Ten plastic rollers carry a cargo basket on a robot's bed. Each turns on one of these fixed axles, which an M12 bolt through its middle holds in place.

- From the inside outward, the axle crosses a thin-walled square tube 40 mm wide, a gap of 110 mm, and a flat bar 5 mm thick. Both have 16.2 mm holes.
- The roller in the gap is 108 mm long, with a 16.4 mm bore.
- Tightening the bolt must neither crush the tube nor draw tube and bar together, or the roller would jam.
- Load: 2.2 kN on one roller, on a bump, spread along its length.
- Mud and rain; the roller runs on the axle without grease.
- 1,000 a year.

The bolt has to clamp something other than the rails. The axle is therefore a sleeve, 156 mm long: 1 mm more than tube, gap and bar together. Bolt head and nut bear on its ends, and the rails stay unloaded, provided that the nut is tightened no further than stated below.

Drawn S235 tube, 16 x 1.5 mm, fits the 16.2 mm holes, gives the roller 0.4 mm of play and lets the M12 bolt through its 13 mm bore.

Over the 110 mm gap the load bends it with 2.2 kN x 110 / 8 = 30 N m. Over 227 mm³ that is 133 MPa, without counting the bolt inside.

The sleeve can't take the bolt's full pull. At the usual 80 N m an M12 bolt of class 8.8 pulls with some 33 kN. On the sleeve's 68 mm² that is 490 MPa, twice the 235 MPa at which S235 yields: the sleeve would shorten, and the bolt would squeeze the rails after all. The nut must therefore be self-locking, and be tightened to only 10 N m beyond its own drag. That gives 4.2 kN, or 61 MPa, and 194 MPa together with the bending. The assembly drawing must state this torque.

At 1,000 a year it is only sawn and tumbled, which takes off the burrs that would cut the roller's bore. Zinc plating keeps rust off the running surface, where paint would rub away.

The part in build123d (millimetres):

```python
"""Bed axle."""

from build123d import *

UP = (Align.CENTER, Align.CENTER, Align.MIN)
ROLLER_TUBE = (40, 40, 1.5)
SIDE_ANGLE = (30, 50, 3)
EDGE_BAR = (5, 40)
SLEEVE = {8: (12, 1.5), 10: (16, 2.5), 12: (16, 1.5)}  # diameter and wall of the sleeves that keep a bolt from crushing a tube
BED_Y = 480
INNER_Y = 320
BAY_Y = (INNER_Y + ROLLER_TUBE[0] / 2, BED_Y - SIDE_ANGLE[0])  # the rollers lie between these faces of the two rails
BAY_W = BAY_Y[1] - BAY_Y[0]
BED_AXLE_L = BAY_W + ROLLER_TUBE[0] + EDGE_BAR[0] + 1  # proud of both rails, so that its bolt squeezes neither
bolt = 12
length = BED_AXLE_L

d, wall = SLEEVE[bolt]
with BuildPart() as sleeve:
    Cylinder(d / 2, length, align=UP)
    Hole(d / 2 - wall)

result = sleeve.part
```
